To lock a dividing head's spindle, this piece must pull the spindle's flange back onto the body with 6 kN. It slides in a 16 mm bore, 39 mm deep and parallel to the spindle, 70.5 mm from the spindle's axis. The spindle has a groove 6 mm wide, 109 mm in diameter at the bottom and 120 mm at the rear shoulder, and the pull must act on that shoulder. A 25 mm recess in the body, centred 67 mm from the spindle's axis, leaves room to reach it. The pull comes from an M12 screw with a 60° cone and a 4.5 mm flat tip, entering radially from outside, its axis 6 mm behind the shoulder. Travel is about 0.1 mm, in oil. 600 a year.

Here a sideways screw has to become a straight pull, in very little room. I turn the piece from 42CrMo4 as a 15.96 mm stem, 37 mm long, with a 24 mm round head set 3.5 mm off centre toward the spindle. The offset brings the head's edge to 55 mm from the spindle's axis, so it laps the shoulder by up to 5 mm. The head is 5.5 mm thick in the 6 mm groove.

At 6 kN the toe bends where it leaves the stem, about 5 mm from the load: 30,000 / 111 = 270 MPa, which alloy steel carries. The sliding and bearing faces are nitrided and ground.

The screw's cone enters a matching 60° seat, 10 mm across, placed 5.5 mm behind the toe. That is 0.5 mm ahead of the screw's axis, so the cone bears on the rear flank and drives the hook rearward. A 4 mm pilot relieves the seat's point. The seat cuts deep into the stem, so a pull test is due.

CAD program (CadQuery, mm):

```python
"""Clamp hook. X points away from the spindle; the toe bears at z = 0."""

from math import radians, tan
import cadquery as cq

PLAY = 0.04
CLAMP_GROOVE_Z = 72
CLAMP_Z = 66
HOOK_D = 16
HOOK_L = 37
HOOK_HEAD = 24
HOOK_T = 5.5
HOOK_OFFSET = 3.5
CONE_ANGLE = 30
CONE_SEAT = 10
CONE_LEAD = 0.5
CONE_PILOT = 4
CONE_SLOPE = tan(radians(CONE_ANGLE))
CONE_DEEP = CONE_SEAT / 2 / CONE_SLOPE

HOOK_SEAT = (HOOK_D / 2, 0, CLAMP_Z + CONE_LEAD - CLAMP_GROOVE_Z)

shank = (
    cq.Workplane("XY")
    .circle((HOOK_D - PLAY) / 2)
    .extrude(-HOOK_L)
    .faces("<Z")
    .chamfer(0.5)
)
head = cq.Workplane("XY").center(-HOOK_OFFSET, 0).circle(HOOK_HEAD / 2).extrude(HOOK_T)

# The conical seat and its pilot, turned about the X direction
seat = (
    cq.Workplane("XZ", origin=HOOK_SEAT)
    .polyline([
        (0, 0),
        (0, CONE_SEAT / 2),
        (CONE_PILOT / 2 / CONE_SLOPE - CONE_DEEP, CONE_PILOT / 2),
        (-CONE_DEEP, CONE_PILOT / 2),
        (-CONE_DEEP, 0),
    ])
    .close()
    .revolve(360, (0, 0), (1, 0))
)

result = shank.union(head).cut(seat)
```
